In a tool drawn through DN100 pipes, this part covers a 30 mm circuit board and joins the rear cap to the front flexible hose, with air of up to 4 bar inside and a pull of up to 800 N. From the seam with the cap, the cap's spigot enters 19 mm, 32.7 mm in diameter for the first 11.5 mm and 31.9 mm beyond, with M3 threads at 8 mm in three directions and an O-ring at 16 mm that stands 32.6 mm before it is squeezed; the board ends at 24 mm and needs 25 mm beyond it for slack wires. The hose's nipple, 19.9 mm in diameter and 9 mm long with a 1.5 mm anchor ring before it, seats at 65 mm and has three dimples for M3 set screws 3 mm behind its seat and an O-ring 6.6 mm behind it that stands 20.6 mm before it is squeezed, and the 26.6 mm ferrule follows; 100 a year.

Everything here is round and on one axis, so the shell is turned from aluminium bar.

The O-ring must pass the three screw holes on its way in. The mouth is therefore 32.8 mm for the first 12 mm, wider than the free ring, and a short cone then leads into the 32 mm bore that squeezes it. The outside is 38 mm, which leaves 2.6 mm of wall for countersunk heads. Pull and air pressure together load each M3 screw with about (800 + 320) / 3 = 373 N.

The bore runs to 49 mm for the slack wires. The front end holds a 20 mm socket for the nipple, with three M3 threads in thick metal, and a skirt over the ferrule. Outside it tapers to 29 mm, so that it doesn't catch on pipe joints.

The part in build123d (millimetres):

```python
"""Sensor shell. z = 0 is the seam; beyond the screw holes a 15 degree cone leads the O-ring into its bore."""

import math
from build123d import *

JOINT_D = 20
JOINT_BORE = 13.5
JOINT_LENGTH = 9
JOINT_MOUTH = 20.6
JOINT_ROOM = 17
JOINT_SCREW = 3
COLLAR = 2
CRIMP_D = 26.6
CRIMP_LENGTH = 13
ANCHOR_T = 1.5
SKIRT, JOINT_DEPTH = COLLAR + CRIMP_LENGTH, JOINT_LENGTH + ANCHOR_T + 0.2
SENSOR_LENGTH = 101
SENSOR_D = 38
SENSOR_TAPER = 16
TIP_D = 29
SENSOR_SEAM = 21
SENSOR_SCREW = 29
SENSOR_BORE = 32
SENSOR_ROOM = 49
SENSOR_MOUTH, SENSOR_RELIEF, SENSOR_CONE = 32.8, 12, 1.5  # the O-ring stands 32.6, and so passes the screw holes untouched
SHELL_SINK = 7.3
LIGHT_D = 43
CLEAR = {2: 2.2, 2.5: 2.8, 3: 3.4, 4: 4.5, 5: 5.5, 6: 6.6, 8: 9}
Z = Vector(0, 0, 1)


def sin(degrees):
    return math.sin(math.radians(degrees))


def cos(degrees):
    return math.cos(math.radians(degrees))


def ring_of(radius, count, first=0):
    return [(radius * cos(first + 360 * k / count), radius * sin(first + 360 * k / count)) for k in range(count)]


def outline(points, plane=Plane.XY):
    """A polygon; a third number rounds that corner."""
    with BuildSketch() as sketch:
        Polygon(*[p[:2] for p in points], align=None)
        for x, y, radius in (p for p in points if len(p) == 3):
            fillet(sketch.vertices().sort_by_distance((x, y, 0))[0], radius)
    face = sketch.sketch.face()
    return plane * (face if face.normal_at().Z > 0 else -face)


def half_section(points):
    """(radius, height) round the section of a turned piece; a third number chamfers that corner."""
    corners = []
    for before, here, after in zip(points[-1:] + points[:-1], points, points[1:] + points[:1]):
        spot = Vector(*here[:2])
        cut = [spot + (Vector(*other[:2]) - spot).normalized() * here[2] for other in (before, after)] if len(here) == 3 else [spot]
        corners += [(p.X, p.Y) for p in cut]
    return outline(corners, Plane.XZ)


def bore(spots, toward, profile):
    """Cuts holes of that half section (radius, depth) from each spot, in the direction toward."""
    tool = Solid.revolve(half_section([(0, 0), *profile]), 360, Axis.Z)
    add([Plane(spot, z_dir=toward) * tool for spot in spots], mode=Mode.SUBTRACT)


def drill(spots, toward, d, depth, sink=None, counterbore=None):
    mouth = [(sink / 2, 0), (d / 2, (sink - d) / 2)] if sink else [(d / 2, 0)]
    if counterbore:
        mouth = [(counterbore[0] / 2, 0), (counterbore[0] / 2, counterbore[1]), (d / 2, counterbore[1])]
    bore(spots, toward, [*mouth, (d / 2, depth), (0, depth)])


JOINT_WAYS = [Vector(x, y) for x, y in ring_of(1, 3, 90)]


def joint_bore(face, way):
    """The half section of the bore that takes a nipple, from its floor to the face; the mouth is wider, so that the O-ring passes the screw holes uncut."""
    floor, cone = face + way * JOINT_DEPTH, face + way * (JOINT_SCREW + 1.7)
    return [(JOINT_ROOM / 2, floor), (JOINT_D / 2, floor), (JOINT_D / 2, cone + way * 0.7), (JOINT_MOUTH / 2, cone), (JOINT_MOUTH / 2, face, 0.3)]


def joint_threads(face, way, ways=JOINT_WAYS):
    """M3, for the three set screws that hold a nipple; together they shear at about 4 kN."""
    for out in ways:
        drill([Z * (face + way * JOINT_SCREW) + out * JOINT_BORE / 2], out, 3, LIGHT_D / 2)


def socket(mouth, way):
    """The half section of the skirt and bore that take a flexible section, from the bore's floor to the mouth."""
    skirt = CRIMP_D / 2 + 0.2
    return [*joint_bore(mouth + way * SKIRT, way), (skirt, mouth + way * SKIRT), (skirt, mouth, 0.3)]


SENSOR_SCREW_WAYS = [Vector(x, y) for x, y in ring_of(1, 3, -90)]

r, mouth, end = SENSOR_D / 2, SENSOR_MOUTH / 2, SENSOR_LENGTH - SENSOR_SEAM
with BuildPart() as shell:
    revolve(half_section([(mouth, 0, 0.5), (mouth, SENSOR_RELIEF), (SENSOR_BORE / 2, SENSOR_RELIEF + SENSOR_CONE), (SENSOR_BORE / 2, SENSOR_ROOM), (JOINT_ROOM / 2, SENSOR_ROOM), *socket(end, -1),
                          (TIP_D / 2, end), (r - 1.5, end - SENSOR_TAPER / 2), (r, end - SENSOR_TAPER), (r, 0)]), Axis.Z)
    for way in SENSOR_SCREW_WAYS:
        drill([Z * (SENSOR_SCREW - SENSOR_SEAM) + way * r], -way, CLEAR[3], 5, sink=SHELL_SINK)
    joint_threads(end - SKIRT, -1)

result = shell.part
```
